The rear of a plasma asher's upper cabinet needs a removable cover, which also carries the exhaust fan. Positions are from the middle of the opening, seen from behind.

- Opening: 485 mm wide, 495 mm high. Two pads on the lower rail carry the cover 2 mm up while it is screwed on.
- Four shouldered screws (shoulder 7 x 18 mm, head 13 mm) enter seats at ±224.5 and ±229.5 mm, 19 mm behind the frame's face. The seats may be 1.5 mm out of place.
- A safety switch presses on the inside, 180.5 mm right and 229.5 mm up.
- The cover is earthed by a lead, which plugs on a 6.3 mm blade welded to the inside, 132.5 mm right and 229.5 mm up.
- The fan, 120 mm square with a 115.6 mm bore, sits inside, 107.5 mm up. Its M4 screws form a 105 mm square. It blows outward, 135 m³/h in free air, and fingers must not reach it.
- Two trimmers, 12 mm either side of the middle and 185.5 mm up, are adjusted with a 4 mm tool while the cover is on.
- 30 machines a year, one cover each.

Air has to leave through this cover while fingers stay out, so the fan's outlet is cut as slots in the sheet itself. There are 22 slots, 5 mm wide, in 11 rows at a 9 mm pitch. The 4 mm bars between them and a 4 mm rib down the middle hold the grille together. The slots open about 51 cm², roughly half the fan's bore. At the full 135 m³/h the air would leave at 0.0375 m³/s / 0.0051 m² = 7.4 m/s. That takes at least 0.5 x 1.2 kg/m³ x (7.4 m/s)² = 33 Pa, so the slots throttle the fan and it moves less than in free air.

The cover is 1.2 mm DC01 sheet, laser-cut, folded and powder-coated. The earthing blade is welded on before the coat and masked, as paint would insulate it. The cover measures 481 x 491 mm, which leaves 2 mm all round and matches the pads. Flanges 18 mm deep stiffen it and reach the four seats.

Its 10 mm screw holes give a 7 mm shoulder 1.5 mm of play each way, and the heads hide them. Two 5 mm holes above the fan let the trimming tool through, so the safety switch stays pressed during adjustment.

At 30 a year, laser cutting needs no punch for the slots.

The part in FreeCAD (millimetres):

```python
"""Upper rear cover, seen from behind. The origin is the middle of its outer face, which lies 1 mm behind the frame's face."""

import math
import FreeCAD as App
import Part
from FreeCAD import Vector

SIDES = (-1, 1)
CLEAR = {3: 3.4, 4: 4.5, 5: 5.5, 6: 6.6, 8: 9}
WIDTH, HEIGHT = 535, 1665
SPLIT_Z = 1120  # the chamber cabinet stands on the rack here
TUBE = 25
SPAN_X = WIDTH - 2 * TUBE
CABINET_H = HEIGHT - SPLIT_Z
COVER_T, COVER_FLANGE = 1.2, 18
COVER_GAP = 2
PAN_GAP = 0.2  # between the flanges at a folded corner
COVER_SCREW_IN = 18  # from the corner of the opening
COVER_HOLE = 10  # under its head, a screw floats 1.5 each way for the welded frame's tolerance
VENT_SLOT, VENT_PITCH = 5, 9
FAN_HOLES = 105
FAN_BORE = 115.6
FAN_Z = 1500
AXIS_Z = SPLIT_Z + CABINET_H / 2
DETECTOR_Z = 1560
DETECTOR_TRIMMERS, TRIMMER_HOLE = [(12, 18), (-12, 18)], 5


def corners(w, h):
    return [(sx * w / 2, sy * h / 2) for sy in SIDES for sx in SIDES]


def obround(long, wide, z0, z1, at):
    x, y = at
    r = wide / 2
    c = long / 2 - r
    a, b = Vector(x - c, y - r, z0), Vector(x + c, y - r, z0)
    d, e = Vector(x + c, y + r, z0), Vector(x - c, y + r, z0)
    outline = Part.Wire([
        Part.LineSegment(a, b).toShape(),
        Part.Arc(b, Vector(x + c + r, y, z0), d).toShape(),
        Part.LineSegment(d, e).toShape(),
        Part.Arc(e, Vector(x - c - r, y, z0), a).toShape(),
    ])
    return Part.Face(outline).extrude(Vector(0, 0, z1 - z0))


def holes(d, z0, z1, at):
    return [Part.makeCylinder(d / 2, z1 - z0, Vector(x, y, z0)) for x, y in at]


def bent(across, deep, t, long):
    """A sheet along y with both sides folded down, inside radius t."""
    a = across / 2
    c = a - 2 * t  # centre of the bends
    q = math.sqrt(0.5)

    def p(x, z):
        return Vector(x, -long / 2, z)

    def line(start, end):
        return Part.LineSegment(p(*start), p(*end)).toShape()

    def bend(side, r):
        return Part.Arc(
            p(side * (c + r), -2 * t),
            p(side * (c + r * q), -2 * t + r * q),
            p(side * c, -2 * t + r),
        ).toShape()

    section = Part.Wire([
        line((a, -deep), (a, -2 * t)),
        bend(1, 2 * t),
        line((c, 0), (-c, 0)),
        bend(-1, 2 * t),
        line((-a, -2 * t), (-a, -deep)),
        line((-a, -deep), (-a + t, -deep)),
        line((-a + t, -deep), (-a + t, -2 * t)),
        bend(-1, t),
        line((-c, -t), (c, -t)),
        bend(1, t),
        line((a - t, -2 * t), (a - t, -deep)),
        line((a - t, -deep), (a, -deep)),
    ])
    return Part.Face(section).extrude(Vector(0, long, 0))


def pan(w, h, deep, t):
    """A sheet with its outer face on z = 0 and four flanges folded down, which meet at their inner corners."""
    parts = []
    for across, along, angle in ((w, h, 0), (h, w, 90)):
        reach = along / 2 - t - PAN_GAP
        pieces = [bent(across, deep, t, along - 4 * t)]
        for x in (-across / 2, across / 2 - t):
            pieces.append(Part.makeBox(t, 2 * reach, deep - 2 * t, Vector(x, -reach, -deep)))
        parts += [s.rotated(Vector(0, 0, 0), Vector(0, 0, 1), angle) for s in pieces]
    return parts[0].multiFuse(parts[1:]).removeSplitter()


UPPER_H = CABINET_H - 2 * TUBE


def cover(w, h):
    sheet = pan(w - 2 * COVER_GAP, h - 2 * COVER_GAP, COVER_FLANGE, COVER_T)
    cover_screws = corners(w - 2 * COVER_SCREW_IN, h - 2 * COVER_SCREW_IN)
    return sheet.cut(holes(COVER_HOLE, -COVER_T, 0, cover_screws))


def fan_grille(x, y, t):
    cuts = holes(CLEAR[4], -t, 0, [(x + u, y + v) for u, v in corners(FAN_HOLES, FAN_HOLES)])
    for k in range(-5, 6):
        reach = round(math.sqrt((FAN_BORE / 2) ** 2 - (k * VENT_PITCH) ** 2))
        for s in SIDES:
            cuts.append(obround(reach - 2, VENT_SLOT, -t, 0, (x + s * (reach / 2 + 1), y + k * VENT_PITCH)))
    return cuts


sheet = cover(SPAN_X, UPPER_H)
sheet = sheet.cut(fan_grille(0, FAN_Z - AXIS_Z, COVER_T))
sheet = sheet.cut(holes(TRIMMER_HOLE, -COVER_T, 0, [(x, DETECTOR_Z + z - AXIS_Z) for x, z in DETECTOR_TRIMMERS]))  # a long tool trims the detector under RF

result = sheet
Part.show(result)
```
